Nine conductors have to cross a vacuum wall without touching it or each other. This plate holds them in a metal cup.

- Cup: D-shaped inside, wide side up, 18.5 x 10.0 mm with 10 degree ends, 3.4 mm corner radii and a 0.6 mm radius at the floor. The floor has a window of 15.4 x 6.9 mm and faces the vacuum.
- Pins: 1.02 mm, five at 2.74 mm pitch in a row 1.42 mm above centre, four at the same pitch 1.42 mm below. Each has a bead 1.6 mm across and 0.4 mm high, whose vacuum-side face must lie 2.1 mm from the plate's vacuum face.
- Every joint is helium-tight.
- 300 V DC between pins, 500 megohms.
- About 65 N toward the vacuum when a plug goes on.
- Bakes at 450 C; cools to -196 C.

Only a ceramic insulates and stays tight at 450 C, and alumina can be metallised and brazed. Shrinkage in firing would upset the braze gaps, so faces, outline and holes are all diamond-ground from fired plate.

The outline is 18.37 x 9.87 mm, 0.065 mm clear of the cup on each side, which plating closes to about 0.04 mm. Both edges are rounded 0.6 mm: one fits the cup's corner, the other holds the ring of filler.

At 3 mm thick, a central 65 N over the 6.9 mm window gives 112 N mm. Across the row of five wells about 9.6 mm of ceramic is left, so the stress is near 8 MPa, low for alumina.

Holes are 1.15 mm. Each has a well 1.75 mm wide and 0.9 mm deep on the air side. It seats the bead at the right height and takes a ring of 0.35 mm filler wire. Plating leaves 0.34 mm round the pin, so the soft ring is pressed in. Neighbouring wells stay 0.99 mm apart, with bare ceramic between.

The model, in build123d:

```python
"""Insulator. Alumina plate, vacuum face up at z = 1.5; the origin is at mid-thickness. One round edge lies in the corner of the cup (COLLAR below), the other holds the ring of filler."""

from math import radians, tan
from build123d import *

D_W, D_H, D_R, D_SLOPE = 16.9, 8.4, 2.6, 10
PIN_D, PIN_PITCH, PIN_ROWS = 1.02, 2.74, 2.84  # size 20 contacts
D_X, D_Y = D_W / 2 - D_R, D_H / 2 - D_R
D_NARROW_X = D_X - 2 * D_Y * tan(radians(D_SLOPE))
D_CENTRES = [(D_X, D_Y), (-D_X, D_Y), (-D_NARROW_X, -D_Y), (D_NARROW_X, -D_Y)]
PINS = [((k - (n - 1) / 2) * PIN_PITCH, side * PIN_ROWS / 2) for n, side in ((5, 1), (4, -1)) for k in range(n)]
BRAZE_GAP = 0.065  # 0.04 once metallised and plated
INSULATOR_T, WELL_D, WELL_DEPTH = 3, 1.75, 0.9  # each well takes a bead and a ring of 0.35 filler wire
COLLAR_R = 0.6
COLLAR_GROW = 0.8
INSULATOR_GROW = COLLAR_GROW - BRAZE_GAP


def dee(grow=0):
    """The D of the plug face, wide side toward +y."""
    with BuildSketch() as outline:
        Polygon(*D_CENTRES, align=None)
        offset(amount=D_R + grow)
    return outline.sketch


with BuildPart() as plate:
    extrude(dee(INSULATOR_GROW), INSULATOR_T / 2, both=True)
    fillet(plate.edges().filter_by(Plane.XY), COLLAR_R)
    with Locations(*[Location((x, y, -INSULATOR_T / 2), (180, 0, 0)) for x, y in PINS]):
        CounterBoreHole(PIN_D / 2 + BRAZE_GAP, WELL_D / 2, WELL_DEPTH)

result = plate.part
```
